A servo on the right side of a drone raises a landing leg through this part, over 150° and with up to 2.3 N·m. Distances along the servo's axis are from the leg's middle plane. The part turns between housing walls at ±23.5 mm. A 4.92 mm square drives it at +19 to +23, and an M3 screw holds a bearing bush against its other side. Two links run at ±14.5 to ±18.5 on a 3 mm pin, 20 mm from the axis; they and the leg's socket need the space between. A second 3 mm pin, for a stay wire, lies 17 mm from the axis and 58° round from the first. With the leg down the links push toward the axis with 240 N, and the part rests against a 3 mm stop pin whose centre is 6 mm beside the line from axis to link pin, on the side away from the stay's pin. The stop pin reaches in from the wall at −23.5 mm only, as far as −20, and the servo runs the part against it until its current rises. 1,000 a year.

Links on both sides and a free middle call for a fork. It has two cheeks 4.2 mm thick, 38 mm apart, which leaves 0.3 mm to each housing wall.

Only one cheek is driven, through a 5 mm broached square. A cross bar of 4 × 6 mm takes half the torque over to the other while the leg moves, and all of it when the servo stalls against the stop pin, which meets only that other cheek. That is 2,300 / 12 = 192 N at the bar, which bends it with 192 × 38 / 2 = 3,650 N·mm, or 152 MPa. Aluminium 6061-T6 yields at about 275 MPa and carries that. The bar lies 12 mm from the axis, on the stay pin's side, so links and socket swing past it.

The arm is 9 mm wide, so its straight flank meets the stop pin 4.5 mm from the centre line. The pin holes are 2.97 mm and grip their pins; the plain cheek has an M3 thread for the bush. At 1,000 a year I mill it from solid.

The part in CadQuery (millimetres):

```python
"""Crank right."""

import math
import cadquery as cq

PIN_TIGHT = 0.03
CRANK_L = 20
CRANK_IN = 19
CRANK_OUT = 23.2
STAY_PIN_R, STAY_PIN_LEAD = 17, 58  # ahead of the link pin, so that the stay's pull holds the crank on its stop


def swung(length, angle):
    """The point (y, z) that lies length from the axis, angle outward from plumb."""
    a = math.radians(angle)
    return length * math.sin(a), -length * math.cos(a)


def block(x, y, z):
    return cq.Workplane("XY").box(x[1] - x[0], y[1] - y[0], z[1] - z[0], centered=False).translate((x[0], y[0], z[0]))


bar, pin = ((10, 14), (-4.5, 1.5)), swung(STAY_PIN_R, STAY_PIN_LEAD)
corner = (bar[0][1], bar[1][1])
width = 2 * CRANK_OUT
end = cq.Workplane("YZ", origin=(-CRANK_OUT, 0, 0))


def is_sharp(edge):
    """True for the arm's corners, but not for the bar's corner or where an arc runs on smoothly."""
    c = edge.Center()
    return c.z > 1 - CRANK_L and c.y < pin[0] + 3 and math.dist((c.y, c.z), corner) > 1


arm = (
    end.center(0, -CRANK_L / 2).slot2D(CRANK_L + 9, 9, 90).extrude(width)
    .union(end.circle(5.8).extrude(width))
    .union(end.pushPoints([pin]).circle(4).extrude(width))
    .union(end.polyline([(0, -CRANK_L), pin, corner, (0, corner[1])]).close().extrude(width))
    .edges("|X").filter(is_sharp).fillet(1.6)
)

crank = (
    arm
    .cut(block((-CRANK_IN, CRANK_IN), (-10, 20), (-30, 7)))
    .union(block((-CRANK_IN, CRANK_IN), *bar))
    .cut(block((CRANK_IN, CRANK_OUT), (-2.5, 2.5), (-2.5, 2.5)))
    .cut(end.circle(3 / 2).extrude(CRANK_OUT - CRANK_IN))
    .cut(end.pushPoints([(0, -CRANK_L), pin]).circle((3 - PIN_TIGHT) / 2).extrude(width))
)

result = crank
```
